A stator tooth, 7.5 mm wide, needs an insulating cap on each end of the stack, 144,000 a year, over which a machine winds 18 turns of 1.28 mm wire in three layers. Counted from the stack's end face and the motor's axis, the slot runs from 27.5 to 40.5 mm radius, a 2 mm locating hole lies at 42 on the tooth's centre line, and slot liners stand 2.5 mm proud beside the tooth. The cap must stay outside 26.3 mm radius, where the rotor passes, inside 44.5, and below 18 mm in height, or 8 mm within 30 mm radius; at one end a ring-shaped circuit board, 55 to 88 mm across, rests on the caps, above thermal switches 4.6 mm thick that lie on the coils, and windings reach 155 °C. The wire comes through a 2.5 mm needle, which works in the slots' openings, 3.2 mm wide and midway between the 12 teeth; the caps must leave these free.

Wire tension and 155 °C call for a stiff, heat-proof plastic: PPS with 40% glass, injection-moulded. One shape serves both ends.

The wire turns over a crown as wide as the tooth and 4.3 mm high, so it passes 1.8 mm above the liners' ends. The crown's edges have a 1.5 mm radius to spare the enamel. It is cored from below, with walls of about 1.6 mm, to avoid sink marks. Only its end at the post, above the peg, stays solid and 3.2 mm thick; a shallow sink there harms neither the wire nor the board's seat.

A cheek 7.5 mm high keeps the turns from slipping toward the rotor. On the outer side a post, 15 mm wide, holds them and carries the board. Its height follows from the stack below the board: three layers end at 8.2 mm and the switch adds 4.6, so 15 mm leaves 2.2 mm for resin.

A sole 1.2 mm thick rests on the yoke, and a 1.9 mm peg locates the cap until the coil holds it.

CAD program (build123d, mm):

```python
"""Tooth insulator."""

from build123d import *

TOOTH_W = 7.5
SLOT_IN = 27.5
SLOT_OUT = 40.5
PEG_AT, PEG_D = 42, 2
CROWN_H, CROWN_EDGE, CROWN_WALL, CHEEK_T, CHEEK_W, CHEEK_H = 4.3, 1.5, 1.6, 1, 10.6, 7.5
POST_AT, POST_T, POST_W, POST_H, SOLE_T = 41.8, 1.4, 15, 15, 1.2


def disc(diameter):
    return Face(Wire.make_circle(diameter / 2))


def rounded(corners):
    """A flat face through (x, y) or (x, y, radius) corners."""
    with BuildSketch() as outline:
        Polygon(*[c[:2] for c in corners], align=None)
        for c in corners:
            if len(c) > 2:
                fillet(outline.vertices().sort_by_distance((*c[:2], 0))[0], c[2])
    return outline.face()


def drafted(face, start, end, angle, edge=0):
    """The flat face, put at z = start, drawn to z = end and shrinking by the draft angle; the far edge may be rounded."""
    face = face if face.normal_at().Z > 0 else -face
    solid = Solid.extrude_taper(face, (0, 0, abs(end - start)), angle)
    if edge:
        solid = solid.fillet(edge, solid.faces().sort_by(Axis.Z)[-1].edges())
    return Pos(0, 0, start) * (solid if end > start else solid.mirror(Plane.XY))


with BuildPart() as cap:
    with BuildSketch(Plane.YZ.offset(SLOT_IN - CHEEK_T / 2)):  # crown that the wire turns over, above the liners' ends
        add(rounded([(-TOOTH_W / 2, 0), (TOOTH_W / 2, 0), (TOOTH_W / 2 - 0.08, CROWN_H, CROWN_EDGE), (-TOOTH_W / 2 + 0.08, CROWN_H, CROWN_EDGE)]))
    extrude(amount=POST_AT + POST_T / 2 - SLOT_IN + CHEEK_T / 2)
    with BuildSketch(), Locations((SLOT_IN - CHEEK_T / 2 - 0.05, 0)):  # inner cheek
        Rectangle(CHEEK_T + 0.1, CHEEK_W)
    extrude(amount=CHEEK_H, taper=0.6)
    with BuildSketch(), Locations((POST_AT + POST_T / 2, 0)):  # outer cheek, a post for the board
        Rectangle(POST_T, POST_W)
    extrude(amount=POST_H, taper=0.8)
    with BuildSketch(), Locations((SLOT_OUT + 0.1, 0)):  # sole on the yoke
        Rectangle(PEG_AT + PEG_D / 2 + 0.3 - SLOT_OUT, POST_W + 1, align=(Align.MIN, Align.CENTER))
    extrude(amount=SOLE_T, taper=1)
    with BuildSketch(), Locations(((SLOT_IN + SLOT_OUT) / 2, 0)):  # the crown is cored out
        RectangleRounded(SLOT_OUT - SLOT_IN - 1, TOOTH_W - 2 * CROWN_WALL, 0.8)
    extrude(amount=CROWN_H - CROWN_WALL, taper=1.5, mode=Mode.SUBTRACT)
    with Locations((PEG_AT, 0)):
        add(drafted(disc(PEG_D - 0.1), 0, -PEG_D, 1.5))

result = cap.part
```
